- The scoop of one tine in a five-tine grapple; it carries and scrapes against scrap.
- Datum: tine hinge axis and the tine's mid-plane; sizes (outward, up). The grapple's centre is 232 mm inward of the hinge.
- The outer face starts at (119, -151) and ends at (-219, -470), where a separate hard tip is fixed below.
- Two side plates stand behind it, 95.3 mm over both. Their upper ends pass through to the inside.
- Props from the side plates can reach it 232 mm either side of the mid-plane.
- Five shells close together at 72°. The tips stand 1 mm apart and must touch before the shells do.
- The upper part should leave the load in view.
- Loads: 9.8 kN over all five; 6.1 kN at one tip.
- 300 pieces a year.

Scrap slides over the whole face, so the material is 450 HB wear steel, 7.94 mm thick. A dished shell would need a die. This one bends one way only: cut flat by laser, 537 mm long, then rolled to an inner radius of 200 and, after 10 mm straight, 310. The last 89 mm stays flat for the tip.

Below its wings each side edge follows the 72° sector, held back so that neighbours close with a 5 mm seam. That is wider than the 1 mm between tips, so the tips meet first. The nose narrows to about 11 mm.

The wings are 490 mm across, and the props catch them 13 mm from the edge. Above, the outline narrows quickly and leaves windows between the tines. A notch 95.7 mm wide and 44 mm deep at the top straddles the side plates. The steel is preheated for welding.

CAD program (CadQuery, mm):

```python
"""Shell. The rolled plate, trimmed square to its faces along the flat's outline.
The origin is not the hinge but the start of the outer face, (119, -151) from the hinge, on the mid-plane.
There x runs down along the face, 18 degrees outward of plumb, y across the tine and z toward the inside."""

from itertools import accumulate
from math import cos, radians, sin, tan
import cadquery as cq

T8 = 7.94
T10 = 9.53
TINES = 5
SECTOR = 180 / TINES
HINGE_R = 232
TINE_GAP = 76.2
TINE_W = TINE_GAP + 2 * T10
SHELL_CENTRE, SHELL_R, SHELL_FROM, SHELL_NOTCH, SHELL_TO = cq.Vector(-79, -215), 200, 18, 5.5, -45
SHELL_LEGS = [(SHELL_R, SHELL_FROM - SHELL_TO), 10, (310, 39), 89]
SHELL_GAP = 5  # between neighbours
WING_EDGE = [(0, 56), (24, 74), (42, 100), (100, 226), (113, 240), (132, 245)]  # along the flat, half width


def polar(radius, angle):
    return cq.Vector(radius * cos(radians(angle)), radius * sin(radians(angle)))


def flat_length(leg, t):
    """A leg of a bent plate is a length, or (inner radius, angle)."""
    if not isinstance(leg, tuple):
        return leg
    return radians(leg[1]) * (leg[0] + k_factor(leg[0], t) * t)


def k_factor(radius, t):
    return 0.38 if radius <= t else 0.43 if radius <= 3 * t else 0.5


def marks(legs, t):
    """Where each leg begins and the last one ends, along the flat."""
    return [0, *accumulate(flat_length(leg, t) for leg in legs)]


def on_plate(legs, t, s, up=0):
    """The point of a bent plate's section that lies s along its flat and so far above its underside."""
    point, heading = cq.Vector(0, 0), 0
    for n, leg in enumerate(legs, 1):
        share = s / flat_length(leg, t)
        share = share if n == len(legs) else min(share, 1)
        if isinstance(leg, tuple):
            centre = point + polar(leg[0] + t, heading + 90)
            heading += leg[1] * share
            point = centre + polar(leg[0] + t, heading - 90)
        else:
            point += polar(leg * share, heading)
        s -= flat_length(leg, t)
        if s <= 0:
            break
    return point + polar(up, heading + 90)


def bent_section(legs, t, margin):
    """The section of a plate that starts along +x, underside on z = 0, and bends upward, with a margin at both ends."""
    stops = marks(legs, t)
    stops[0] -= margin
    stops[-1] += margin
    spans = list(zip(legs, stops, stops[1:]))

    def draw(section, leg, a, b, up):
        middle, end = on_plate(legs, t, (a + b) / 2, up), on_plate(legs, t, b, up)
        if isinstance(leg, tuple):
            return section.threePointArc(middle, end)
        return section.lineTo(end.x, end.y)

    start, turn = on_plate(legs, t, stops[0]), on_plate(legs, t, stops[-1], t)
    section = cq.Workplane("XZ").moveTo(start.x, start.y)
    for leg, a, b in spans:
        section = draw(section, leg, a, b, 0)
    section = section.lineTo(turn.x, turn.y)
    for leg, a, b in reversed(spans):
        section = draw(section, leg, b, a, t)
    return section.close()


SHELL_START = SHELL_CENTRE + polar(SHELL_R + T8, SHELL_FROM)
SHELL_MARKS = marks(SHELL_LEGS, T8)
SHELL_L = SHELL_MARKS[-1]
SHELL_NOTCH_L = flat_length((SHELL_R, SHELL_FROM - SHELL_NOTCH), T8)


def on_shell(s, up=0):
    """The point of the shell's section, from the hinge, s along its flat and so far in from its outer face."""
    p = on_plate(SHELL_LEGS, T8, s, up)
    return SHELL_START + polar(p.x, SHELL_FROM - 90) + polar(-p.y, SHELL_FROM)


def shell_outline():
    """The edges of the flat shell. Below its wings it keeps within its fifth of the circle, so that the five close with a seam between neighbours."""
    def half_width(s):
        return (HINGE_R + on_shell(s, T8).x) * tan(radians(SECTOR)) - SHELL_GAP / 2 / cos(radians(SECTOR))

    wing, notch = WING_EDGE[-1][0], TINE_W / 2 + 0.2
    seam = [(s, half_width(s)) for s in (wing + (SHELL_MARKS[3] - wing) * n / 12 for n in range(13))]
    end = half_width(SHELL_L)
    side = (
        cq.Workplane("XY")
        .moveTo(SHELL_NOTCH_L, notch)
        .lineTo(0, notch)
        .lineTo(*WING_EDGE[0])
        .threePointArc(*WING_EDGE[1:3])
        .lineTo(*WING_EDGE[3])
        .threePointArc(WING_EDGE[4], seam[0])
        .spline(seam[1:], includeCurrent=True)
        .lineTo(SHELL_L, end)
        .wire()
        .val()
    )
    across = [
        cq.Edge.makeLine(cq.Vector(x, -y, 0), cq.Vector(x, y, 0))
        for x, y in ((SHELL_NOTCH_L, notch), (SHELL_L, end))
    ]
    return [*side.Edges(), *side.mirror("XZ").Edges(), *across]


def rolled(edge, up):
    count = 2 if edge.geomType() == "LINE" and abs(edge.tangentAt(0).x) < 1e-6 else 25
    flat = [edge.positionAt(n / (count - 1)) for n in range(count)]
    points = [cq.Vector(q.x, p.y, q.y) for p in flat for q in [on_plate(SHELL_LEGS, T8, p.x, up)]]
    return cq.Edge.makeSpline(points, parameters=list(range(count)))


margin = 5
knife = cq.Shell.makeShell(
    [cq.Face.makeRuledSurface(rolled(e, -1), rolled(e, T8 + 1)) for e in shell_outline()]
)
blank = bent_section(SHELL_LEGS, T8, margin).extrude(WING_EDGE[-1][1] + 2 * margin, both=True)
pieces = blank.val().split(knife).Solids()
shell = min(pieces, key=lambda solid: solid.BoundingBox().ylen)

result = cq.Workplane(obj=shell)
```
